The camera under a toy drone has a case split at the level of the lens axis. This is its lower half, in which everything is laid during assembly. Origin: lens axis, y to the rear, seam at z = 0.

- The upper half's edge has these half widths: 11.9 at y = −28, 12.15 from −19.5 to 2, 11.7 at 11, 9.7 at 17, 6.8 at 20.5. At y = 13.5 it has a boss with a 1 mm hole, flush with the seam.
- A separate nose, screwed to the upper half, closes the front at y = −28. Outside it is 23.8 x 19 mm there and 22 x 17.8 mm at y = −32, with a 1 mm wall.
- Sensor board: 12 x 12 x 1 mm, upright, front face at y = −26.6.
- Radio board: 15 x 31.6 x 0.8 mm, flat, underside at z = −2.6, y = −21.05 to 10.55.
- Three 0.7 mm wires leave through the +x side at y = −10.5 and get tugged.
- An aerial tube, 6.9 mm across with a 7.6 mm flange, leaves the rear on the axis.

The camera should stay light; it hangs from a 134 g craft. 300,000 a year.

Laying parts in from above suits a tray, so each item gets its own rib or slot and the upper half closes over them. The tray is moulded in ABS with a 0.92 mm wall, in a plain two-part mould.

Two ribs form a cradle with an upright slot for the sensor board, which is glued there. The slot is 1.15 mm wide at its floor and 1.24 mm at the ribs' tops, because a 1 mm board may measure 1.1 mm and would jam in a 1 mm slot before it is down. The extra is at the rear, so the board is glued against the slot's front face and the lens keeps its place. The ribs run on 2 mm into the nose and line it up. The radio board rests on two cross ribs. The ends of the cradle's ribs stop it ahead and the screw well stops it behind, with about 0.5 mm of play in all.

The wires lie one above the other in a slit. It is 1.1 mm wide at the outside and only 0.55 mm behind, so it pinches them. That alone does not keep tugs off the solder joints: each wire is squeezed by about 0.1 mm over a length of 0.75 mm. With some 4 MPa on 0.75 x 0.4 mm either side and a friction of 0.4, this holds about 1 N a wire, and a child can pull with 10 N. So a bead of hot-melt glue also fills the 2.9 mm between the slit and the radio board, round all three wires, and runs on 1.1 mm over the board to cover their solder joints, before the case is closed. It grips π x 0.7 x 4.0 = 8.8 mm² of each wire and, at about 1 MPa on PVC insulation, holds some 9 N. With the slit that makes about 10 N a wire, or 29 N for all three. One wire pulled alone with 10 N is thus only just held: a harder pull breaks the glue's bond, and then nearly all of it reaches the solder joint. At the rear a half-round bed of 6.85 mm nips the aerial tube, and a rib stands ahead of its flange.

Small lugs rise 1.6 mm inside the upper half's wall and line up the seam. One 1.2 mm screw from below, sunk in a well, closes the case.

The part in build123d (millimetres):

```python
"""Camera bottom."""

import math
from build123d import *

WALL = 0.92
DRAFT = 1.0
PRESS = 0.05
SINK_D = 3.4
SOCKET_D = 5.2
SEAT_T = 1.2
SMALL_CLEAR_D = 1.4
FIT = 0.1
CASE_ROWS = [(-28, 11.9, 9.5), (-19.5, 12.6, 10.1), (-9, 12.8, 9.6), (2, 12.4, 8.2), (11, 11.7, 6.7), (17, 9.7, 5.5), (20.5, 6.8, 4.8)]
NOSE_ROWS = [(-36.4, 7.2, 6.7), (-34.8, 9.3, 7.9), (-32, 11.0, 8.9), CASE_ROWS[0]]
CASE_FULL, FLANK_X = 0.58, 12.15
SENSOR_W, SENSOR_Y, CRADLE_X, TONGUE_L, TONGUE_Z = 12, (-26.6, -25.6), (4.7, 5.6), 2.0, -4.5
SENSOR_SLOT = 1.15  # width at the slot's floor: a 1 mm board may measure 1.1; the extra is at the rear
LEAD_SLIT_Y, LEAD_SLIT, LEAD_PINCH = -10.5, (1.1, 3.2), 0.55
CASE_SCREW_Y = 13.5
WIFI_Y, WIFI_SIZE, WIFI_Z = -5.25, (15, 31.6, 0.8), -2.6
WIFI_STOP_Y = WIFI_Y - WIFI_SIZE[1] / 2 - 2 * FIT  # the cradle's ribs end here and stop the radio board ahead, the screw well stops it behind
TUBE_D = 6.9


def tan(degrees):
    return math.tan(math.radians(degrees))


def pin(x, y, root, tip, d, draft=DRAFT):
    """An upright pin, boss or cored hole: d across at its tip, wider toward its root."""
    length = abs(tip - root)
    stand = Plane((x, y, root), z_dir=(0, 0, tip - root))
    return Solid.make_cone(d / 2 + length * tan(draft), d / 2, length, stand) if draft else Solid.make_cylinder(d / 2, length, stand)


def along_y(x, z, y0, y1, d, draft=0.0):
    """A pin or hole along Y: d across at y1."""
    return pin(x, -z, y0, y1, d, draft).rotate(Axis.X, -90)


def rib(x0, x1, y0, y1, root, tip, draft=0.7):
    """An upright rib or cored pocket with the given plan at its tip, wider toward its root."""
    grow = abs(tip - root) * tan(draft)
    (x0, x1), (y0, y1) = sorted((x0, x1)), sorted((y0, y1))
    plans = [Wire.make_polygon([(x0 - g, y0 - g, z), (x1 + g, y0 - g, z), (x1 + g, y1 + g, z), (x0 - g, y1 + g, z)]) for g, z in ((grow, root), (0, tip))]
    return Solid.make_loft(plans, ruled=True)


def eased(rows, steps, before=None, after=None):
    """The rows, with more between them on a smooth curve."""
    before = before or [2 * a - b for a, b in zip(rows[0], rows[1])]
    after = after or [2 * a - b for a, b in zip(rows[-1], rows[-2])]
    run, out = [before, *rows, after], []
    for four in zip(run, run[1:], run[2:], run[3:]):
        for t in (k / steps for k in range(steps)):
            out.append(tuple(b + t * (c - a + t * (2 * a - 5 * b + 4 * c - d + t * (3 * (b - c) + d - a))) / 2 for a, b, c, d in zip(*four)))
    return [*out, tuple(rows[-1])]


def oval(centre, across, above, below, full=0.56, full_below=None):
    """A closed section: centre to its widest point (across), to its top (above) and to its bottom (below). Without below, it is flat there."""
    centre, across, edges = Vector(centre), Vector(across), []
    for high, k in ((above, full), (below, full_below or full)):
        if high is None:
            edges.append(Edge.make_line(centre + across, centre - across))
            continue
        for side in (across, -across):
            top = centre + Vector(high)
            edges.append(Edge.make_bezier(centre + side, centre + side + Vector(high) * k, top + side * k, top))
    return Wire(edges)


def case_body(side, inset=0.0):
    """The camera's case above (1) or below (-1) its seam. With an inset it is open to the front and past the seam."""
    rows = eased(CASE_ROWS, 2)
    rows = [(rows[0][0] - inset, *rows[0][1:]), *rows[1:]]
    with BuildPart() as part:
        sections = []
        for k, (y, x, z) in enumerate(rows):
            a, b = rows[max(k - 1, 0)], rows[min(k + 1, len(rows) - 1)]
            thin_x, thin_z = (inset * math.hypot(1, (b[i] - a[i]) / (b[0] - a[0])) for i in (1, 2))
            sections.append(oval((0, y, -side * inset * 0.3), (x - thin_x, 0, 0), (0, 0, side * (z - thin_z + inset * 0.3)), None, CASE_FULL))
        add(Solid.make_loft(sections))
        split(bisect_by=Plane((0, rows[-1][0] - inset - 0.05, 0), z_dir=(0, -1, -side * tan(DRAFT))))
        for flank in (1, -1):
            split(bisect_by=Plane((flank * (FLANK_X - inset), 0, 0), z_dir=(-flank, 0, -side * tan(3))))
    return part.part


def tube_seat(grow=0.0):
    """The aerial tube's bed in the rear wall; its flange holds it in, and the case's screw nips it."""
    return along_y(0, 0, CASE_ROWS[-1][0] - 2, CASE_ROWS[-1][0] + 2, TUBE_D - PRESS + 2 * grow)


def case_well(grow=0.0):
    return pin(0, CASE_SCREW_Y, -12, -SEAT_T + grow, SINK_D + 2 * grow, 0.5)


def lead_slit(grow=0.0):
    """The slit in the flank, and behind it a narrower one that pinches the lead. Hot-melt glue behind both takes the tugs."""
    widths = ((FLANK_X - 1, LEAD_SLIT[0]), (9, LEAD_PINCH))
    return [rib(x - grow, 14, LEAD_SLIT_Y - wide / 2 - grow, LEAD_SLIT_Y + wide / 2 + grow, 1, -LEAD_SLIT[1] - grow, DRAFT) for x, wide in widths]


def nose_body(inset=0.0):
    rows = eased(NOSE_ROWS, 2)
    first, last = rows[0][0], rows[-1][0]
    thin = 1.1 * inset
    return Solid.make_loft([oval((0, y + inset * (1 - 0.5 * (y - first) / (last - first)), 0), (x - thin, 0, 0), (0, 0, z - thin), (0, 0, thin - z), CASE_FULL) for y, x, z in rows])


TUBE_NECK = CASE_ROWS[-1][0] - WALL - 0.25

front, stations = CASE_ROWS[0][0], [WIFI_Y + y for y in (-11.5, 6.5)]
cradle = [rib(side * CRADLE_X[0], side * CRADLE_X[1], front - TONGUE_L, WIFI_STOP_Y, -12, -1) for side in (1, -1)]
with BuildPart() as room:
    add(case_body(-1, WALL))
    # Screw well, the radio board's ribs, the stop for the aerial and its tube, the lead's grip and the sensor board's cradle
    add(pin(0, CASE_SCREW_Y, -12, 0, SOCKET_D, 0.5), mode=Mode.SUBTRACT)
    add([rib(-14, 14, y - 0.45, y + 0.45, -12, WIFI_Z) for y in stations], mode=Mode.SUBTRACT)
    add([rib(side * (WIFI_SIZE[0] / 2 + FIT), side * 14, y - 0.45, y + 0.45, WIFI_Z, -FIT, 0) for y in stations for side in (1, -1)], mode=Mode.SUBTRACT)
    add(rib(-3, 3, TUBE_NECK - WALL - 0.95, TUBE_NECK - WALL - FIT, -12, -1.2), mode=Mode.SUBTRACT)
    add(rib(FLANK_X - 1.75, 14, LEAD_SLIT_Y - 1.4, LEAD_SLIT_Y + 1.4, -12, -0.1), mode=Mode.SUBTRACT)
    add([*cradle, *[rib(side * sum(CRADLE_X) / 2, side * 14, SENSOR_Y[0] + FIT, SENSOR_Y[1] - FIT, -12, -3) for side in (1, -1)]], mode=Mode.SUBTRACT)
with BuildPart() as tongues:  # the cradle's ribs run on into the nose, locate it, and are held up by it
    add(cradle)
    split(bisect_by=Plane.XY.offset(TONGUE_Z), keep=Keep.BOTTOM)
    add(nose_body(WALL + FIT / 2), mode=Mode.INTERSECT)
with BuildPart() as lugs:  # they rise inside the top's wall and line the halves up
    add([rib(side * 9.4, side * 14, y - 0.45, y + 0.45, -1, 1.6, 0) for y in stations for side in (1, -1)])
    add(case_body(1, WALL + FIT), mode=Mode.INTERSECT)
    chamfer(lugs.edges().group_by(Axis.Z)[-1].filter_by(lambda edge: abs(edge.center().X) > 10.7), 0.4)
with BuildPart() as bottom:
    add(case_body(-1))
    add(room.part, mode=Mode.SUBTRACT)
    add([case_well(), pin(0, CASE_SCREW_Y, 1, -3, SMALL_CLEAR_D, 0)], mode=Mode.SUBTRACT)
    add(lead_slit(), mode=Mode.SUBTRACT)
    split(bisect_by=Plane((0, front + 0.02, 0), z_dir=(0, 1, tan(DRAFT))))
    add(tube_seat(), mode=Mode.SUBTRACT)
    add([tongues.part, lugs.part])
    add(rib(-SENSOR_W / 2 - FIT, SENSOR_W / 2 + FIT, SENSOR_Y[0], SENSOR_Y[0] + SENSOR_SLOT, 0, -SENSOR_W / 2, 0.5), mode=Mode.SUBTRACT)

result = bottom.part
```
